This block tilts 110° either way on a pressed 8 mm axle, the datum, and carries a robot's turning tool shaft square to it, under up to 4.8 N m. Along the tool axis lie two ball bearings (10 × 19 × 5 mm) at 23.5 to 28.5 and 36 to 41 mm, clamped by a plate in front; a 17.4 mm bevel pinion, held by a screw from behind, reaches in to 12.3 mm and meets a 33 mm bevel wheel that starts 5 mm to the near side. A sprocket bolts to the far face, 12.5 mm from the middle, with three M3 screws on a 22 mm circle. Cushioned 4 mm stop pins stand at 23 mm radius, ±76° from the tool axis on the near face and ±55° on the far one. It swings through a 26.6 mm gap, with 33 mm free behind the axle. Yearly need: 300.

Two axes must cross squarely inside a small block full of pockets, so it is milled from 6061-T6 in three set-ups and anodised black.

The body is 25 mm wide and clears the 26.6 mm gap by 0.8 mm a side. Its 28.5 mm radius leaves 3.5 mm outside the stop pins and stays clear behind. The neck is 25 mm square, so the 19 mm bearing bore keeps 3 mm of wall behind its lead-in. At 4.8 N m it sees 4,800 × 12.5 / 26,200 = 2.3 MPa; the bearing sets its size, not strength.

Both bearings sit in one bore, cut from the front down to a 16 mm lip. It ends 0.02 mm short of the front bearing's face, so the plate clamps the rings.

A 36 mm recess, 8.5 mm deep, takes the bevel wheel, and a pocket beside it the pinion. A 6 mm hole from the rear lets a key reach the pinion's screw before the axle goes in.

The model, in build123d:

```python
"""Wrist housing."""

import functools
import math
from build123d import *

RANGES = {"waist": (-175, 175), "shoulder": (0, 110), "elbow": (-130, 0), "pitch": (-110, 110), "roll": (-180, 180)}
THREAD = {2.5: 0.45, 3: 0.5, 4: 0.7, 5: 0.8, 6: 1, 8: 1.25, 10: 1.5}
LEAD = 0.4
PRESS = {4: 0.012, 5: 0.015, 6: 0.015, 8: 0.025, 12: 0.008, 16: 0.01, 24: 0.012, 44: 0.01, 55: 0.02}  # interference of a pin, a hub or a bearing ring, by its diameter
OVERRUN = 1
WRIST_STOP_R = 23
WRIST_PAD = (4, 7, 4.5)
FINGER_D = 4
ROLL_BEARING = (10, 19, 5)
WRIST_BEVELS = (20, 40)
PIN_D = 8
HOUSING_R, HOUSING_W, NECK = 28.5, 25, 41
BEVEL_RECESS, PINION_ROOM = (36, -4), (8, 21.5, 19.5, 9.5)
ROLL_BEARING_X = (23.5, 36)
ROLL_LIP_D = 16
ROLL_NIP = 0.02
RETAINER_SCREW = 9.2
PITCH_PCD = 22
FLIP = Rot(180, 0, 0)
SIDES = (FLIP, Location())  # near, far


def polar(r, angle):
    return r * math.cos(math.radians(angle)), r * math.sin(math.radians(angle))


def circle_of(pcd, count, start=0, z=0):
    return [Pos(*polar(pcd / 2, start + 360 * k / count), z) for k in range(count)]


def tight_bore(d):
    return d - PRESS[d]


def chamfered(points):
    """The corners of a half section; a third number breaks that corner by so much."""
    out = []
    for before, corner, after in zip(points[-1:] + points[:-1], points, points[1:] + points[:1]):
        if len(corner) == 2:
            out.append(corner)
            continue
        for other in (before, after):
            f = corner[2] / math.dist(corner[:2], other[:2])
            out.append((corner[0] + f * (other[0] - corner[0]), corner[1] + f * (other[1] - corner[1])))
    return out


def half_section(points):
    with BuildSketch(Plane.XZ) as sketch:
        with BuildLine():
            Polyline(*chamfered(points), close=True)
        make_face()
    return sketch.sketch


def turned(points):
    with BuildPart() as part:
        revolve(half_section(points), Axis.Z)
    return part.part


def cut_at(places, tool):
    """Sinks the tool at each place of the part being built."""
    add([place * tool for place in places], mode=Mode.SUBTRACT)


@functools.cache
def plain(d, depth):
    return Solid.make_cylinder(d / 2, depth, Plane.XY.offset(-depth))


@functools.cache
def drilled(d, depth):
    return turned([(0, 0), (d / 2, 0), (d / 2, -depth), (0, -depth - 0.3 * d)])


@functools.cache
def tapped(d, depth):
    """A blind thread, with its core hole three pitches deeper."""
    core, floor = round(d - THREAD[d], 2), -depth - 3 * THREAD[d]
    return turned([(0, 0), (d / 2, 0), (d / 2, -depth), (core / 2, -depth), (core / 2, floor), (0, floor - 0.3 * core)])


@functools.cache
def seat(d, depth):
    """A bore with its lead-in."""
    return turned([(0, 0), (d / 2 + LEAD, 0), (d / 2, -LEAD), (d / 2, -depth), (0, -depth)])


NECK_END = NECK - ROLL_NIP
NECK_FACE = Pos(NECK_END, 0) * Rot(0, 90, 0)
ROLL_RATIO, FINGER_ANGLE = WRIST_BEVELS[0] / WRIST_BEVELS[1], math.degrees(math.asin((FINGER_D + WRIST_PAD[1]) / 2 / WRIST_STOP_R))
WRIST_STOPS = [side * Pos(*polar(WRIST_STOP_R, s * (180 - swing - FINGER_ANGLE)), HOUSING_W / 2)
               for side, swing in zip(SIDES, ((RANGES["roll"][1] + OVERRUN) * ROLL_RATIO, RANGES["pitch"][1] + OVERRUN)) for s in (-1, 1)]
RETAINER_PLACES = [Pos(s * RETAINER_SCREW, s * RETAINER_SCREW) for s in (-1, 1)]


def pinion_room():
    x0, x1, width, floor = PINION_ROOM
    with BuildSketch(Plane.XY.offset(floor)) as sketch:
        with Locations(((x0 + x1) / 2, 0)):
            RectangleRounded(x1 - x0, width, 4.1)
    return sketch.sketch


near = Pos(0, 0, -HOUSING_W / 2) * FLIP
x0, x1, *_ = PINION_ROOM
with BuildPart() as part:
    with BuildSketch() as plan:
        Circle(HOUSING_R)
        Rectangle(NECK_END, HOUSING_W, align=(Align.MIN, Align.CENTER))
        fillet(plan.vertices().filter_by_position(Axis.X, 1, NECK - 1), 6.5)
    extrude(amount=HOUSING_W / 2, both=True)
    cut_at([near], plain(BEVEL_RECESS[0], HOUSING_W / 2 + BEVEL_RECESS[1]))
    extrude(pinion_room(), -HOUSING_W, mode=Mode.SUBTRACT)
    cut_at([Pos(0, 0, HOUSING_W / 2)], seat(tight_bore(PIN_D), HOUSING_W))
    cut_at(circle_of(PITCH_PCD, 3, 60, HOUSING_W / 2), tapped(3, 6.5))
    cut_at(WRIST_STOPS, drilled(tight_bore(WRIST_PAD[0]), 8.5))
    cut_at([NECK_FACE], seat(ROLL_BEARING[1], NECK_END - ROLL_BEARING_X[0]))
    cut_at([NECK_FACE], plain(ROLL_LIP_D, NECK - x1 + 2))
    cut_at([NECK_FACE * p for p in RETAINER_PLACES], tapped(2.5, 7))
    cut_at([Pos(-HOUSING_R, 0) * Rot(0, -90, 0)], plain(6, HOUSING_R + x0))  # the pinion screw's way in

result = part.part
```
